Upper half of a small drone's camera case, which the user slides onto the craft's belly door by hand. Datum: middle of the case at its seam; +x forward, z up.

- Lower half: outline 42 x 24 mm at the seam, 8 mm corners. Four lips, 3 mm long at x = -4 and 4, reach 1.2 mm above the seam, 9.75 to 10.75 mm either side of the middle.
- Circuit board: 0.8 mm thick, centred on the seam, screw holes at x = -13 and 5.
- Lens block: 4 x 8 x 8 mm at x = 14, with a 7 mm barrel forward.
- Leads at x = 9: three of 0.8 mm on the +y side, one of 1.1 mm on the -y side.
- Door: underside at z = 9. Four hooks with lips from z = 6.8 to 7.8, 4.6 to 5.8 mm either side of the middle, 5 mm long, centred at x = -10.5 and 7.5. Reached by a 6 mm forward slide. Ribs across the door at the hooks' front ends, x = -8 and 10, hang to z = 6.8 and stop the slide.
- A sprung nub on the door hangs to z = 7.9 and holds at x = -15.5.
- Hard landing: 2.6 N downward. 100,000 a year.

The hooks call for four matching lugs on top of the case. Each has a 1 mm lip that slides in 0.1 mm above the door's, with a lead-in at its front end. A landing borne by two lugs alone puts 1.3 N on each, about 2 MPa at the lip's root.

The case is moulded in ABS with 1 mm walls. Lips would normally need side cores; here the case is open beneath each one, so the core rises through the wall and forms the underside in the straight pull. Above the wall, the core's outer side and ends slide past the other half of the mould, 1.2 mm high; upright, they would scuff and let flash through. The lugs therefore narrow upward by 4°, and these faces of the core lean with them, 0.08 mm over that height. The lips still lap the door's by 1 mm.

A low bar across the top at x = -15.5 stands 0.5 mm into the nub's path. The nub drops behind it and holds the camera until it is pulled back firmly.

Inside, two bosses end on the board's upper face, clamp it and take the screws. Crossed ribs are cut out to fit the lens block. Notches at the seam take the leads; the one for the 1.1 mm lead is 0.9 mm high in all, so it pinches. The other is 0.3 mm deep in this half and must be 0.6 mm high in all, to pinch its three leads; at 0.8 mm, as thick as they are, it wouldn't hold them, and a tug would reach their solder joints. The lower half's designer is asked to make its notch 0.3 mm deep to match.

The part in CadQuery (millimetres):

```python
"""Camera top."""

from math import radians, tan
import cadquery as cq

WALL, DRAFT, PLAY = 0.9, 0.7, 0.1
SHUT_OFF = 4  # the lean of faces where the mould's halves shut on each other
BELLY_Z = -17
SMALL = (1.4, 4, 1.15, 1.6, 3)
LEAD_IN = 0.3
CAMERA = (42, 24)
CAMERA_AT = (0.5, 0, -26)
CAMERA_UP = 6.7
CAMERA_R, CAMERA_LEAN, CAMERA_WALL = 8, 6, 1
CAMERA_SCREWS = (-13, 5)
CAMERA_BOARD = (27, 17, 0.8)
CAMERA_LEAD_X = 9
SENSOR, SENSOR_X, BARREL_D, NOSE_D, NOSE_X = (4, 8, 8), 14, 7, 10, 22.5
LUGS_AT = (-10.5, 7.5)
LUG_L = 5
LUG_Y = 4.5
LUG_LIP = 1.2
LUG_T = 1
DETENT_X, DETENT_W, DETENT_CATCH, DETENT_NUB = -15.5, 4.6, 0.5, (1.1, 0.5, 55, 33)  # the nub's height and land, its holding and leading slopes
AERIAL_LEAD = 1.1
LEAN = tan(radians(DRAFT))


def posts(points, d, tip, root):
    """Bosses, d across at height tip, that widen by the draft up to height root."""
    return (
        cq.Workplane("XY", origin=(0, 0, root))
        .workplane(invert=True)
        .pushPoints(points)
        .circle(d / 2 + (root - tip) * LEAN)
        .extrude(root - tip, taper=DRAFT)
    )


def block(x, length, width, tip, root):
    """A rib of that size at height tip, that widens by the draft up to height root."""
    more = (root - tip) * LEAN
    return (
        cq.Workplane("XY", origin=(x, 0, root))
        .workplane(invert=True)
        .rect(length + 2 * more, width + 2 * more)
        .extrude(root - tip, taper=DRAFT)
    )


LUGS = [(x, side) for x in LUGS_AT for side in (-1, 1)]


def camera_body(depth, inset):
    """Half of the camera's case, above its seam."""
    outline = (
        cq.Sketch()
        .rect(CAMERA[0] - 2 * inset, CAMERA[1] - 2 * inset)
        .vertices()
        .fillet(CAMERA_R - inset)
        .reset()
    )
    return (
        cq.Workplane("XY")
        .placeSketch(outline)
        .extrude(depth - inset, taper=CAMERA_LEAN)
        .faces(">Z")
        .edges()
        .fillet(depth - 2.5 - inset)
    )


def camera_half(depth):
    """The shell with its half of the nose and of the cradle for the lens block."""
    room = (
        camera_body(depth, CAMERA_WALL)
        .cut(block(SENSOR_X, SENSOR[0] + 2 * CAMERA_WALL + 2 * PLAY, CAMERA_WALL, 2, depth))
        .cut(block(SENSOR_X, CAMERA_WALL, SENSOR[1] + 2 * CAMERA_WALL, 1, depth))
    )
    above = cq.Workplane("XY").box(2 * CAMERA[0], CAMERA[1], CAMERA[1], centered=(True, True, False))
    nose = (
        cq.Workplane("YZ", origin=(CAMERA[0] / 2 - 0.8, 0, 0))
        .circle(NOSE_D / 2)
        .extrude(NOSE_X - CAMERA[0] / 2 + 0.8)
        .faces(">X")
        .edges()
        .chamfer(0.5)
        .intersect(above)
    )
    return camera_body(depth, 0).union(nose).cut(room)


def camera_openings():
    """Room for the lens block and its barrel, and the notches at the seam that pinch the leads."""
    lens = cq.Workplane("XY", origin=(SENSOR_X, 0, 0)).box(SENSOR[0] + 2 * PLAY, SENSOR[1], SENSOR[2])
    barrel = cq.Workplane("YZ", origin=(SENSOR_X, 0, 0)).circle(BARREL_D / 2 + PLAY / 2).extrude(NOSE_X)
    leads = cq.Workplane("XY", origin=(CAMERA_LEAD_X, CAMERA[1] / 2, 0)).box(3.6, 4, 0.8 - 2 * PLAY)  # three leads of 0.8 mm
    aerial = cq.Workplane("XY", origin=(CAMERA_LEAD_X, -CAMERA[1] / 2, 0)).box(1.8, 4, AERIAL_LEAD - 2 * PLAY)
    return lens.union(barrel).union(leads).union(aerial)


LUG_TOP = BELLY_Z - PLAY - CAMERA_AT[2]


def lug_windows():
    """The room under the lips of the camera's lugs, open through its case. The front ends of the lips have a lead-in."""
    low, high = CAMERA_UP - 2 * CAMERA_WALL, LUG_TOP - LUG_T
    windows = cq.Workplane("XZ", origin=(0, LUG_Y, 0))
    for x in LUGS_AT:
        back, front = x - LUG_L / 2, x + LUG_L / 2
        windows = windows.polyline(
            [(back, low), (front, low), (front, high + LEAD_IN), (front - 2 * LEAD_IN, high), (back, high)]
        ).close()
    return windows.extrude(-LUG_LIP).mirror("XZ", (0, 0, 0), union=True)


screws = [(x, 0) for x in CAMERA_SCREWS]
pilots = (
    cq.Workplane("XY")
    .pushPoints(screws)
    .circle(SMALL[2] / 2)
    .extrude(CAMERA_UP - CAMERA_WALL - PLAY, taper=DRAFT)
)
lugs = (
    cq.Workplane("XY", origin=(0, 0, CAMERA_UP))
    .pushPoints([(x, side * (LUG_Y + (LUG_LIP - LUG_T) / 2)) for x, side in LUGS])
    .rect(LUG_L, LUG_LIP + LUG_T)
    .extrude(LUG_TOP - CAMERA_UP, taper=SHUT_OFF)  # the core under the lips leans with them
)
# the door's detent drops behind this bar
bar = cq.Workplane("XY", origin=(DETENT_X, 0, CAMERA_UP)).box(
    LUG_T,
    DETENT_W,
    LUG_TOP + PLAY - DETENT_NUB[0] + DETENT_CATCH - CAMERA_UP,
    centered=(False, True, False),
)

top = (
    camera_half(CAMERA_UP)
    .union(posts(screws, SMALL[4], CAMERA_BOARD[2] / 2, CAMERA_UP - WALL / 2))
    .cut(pilots)
    .union(lugs)
    .union(bar)
    .cut(camera_openings())
    .cut(lug_windows())
)

result = top
```
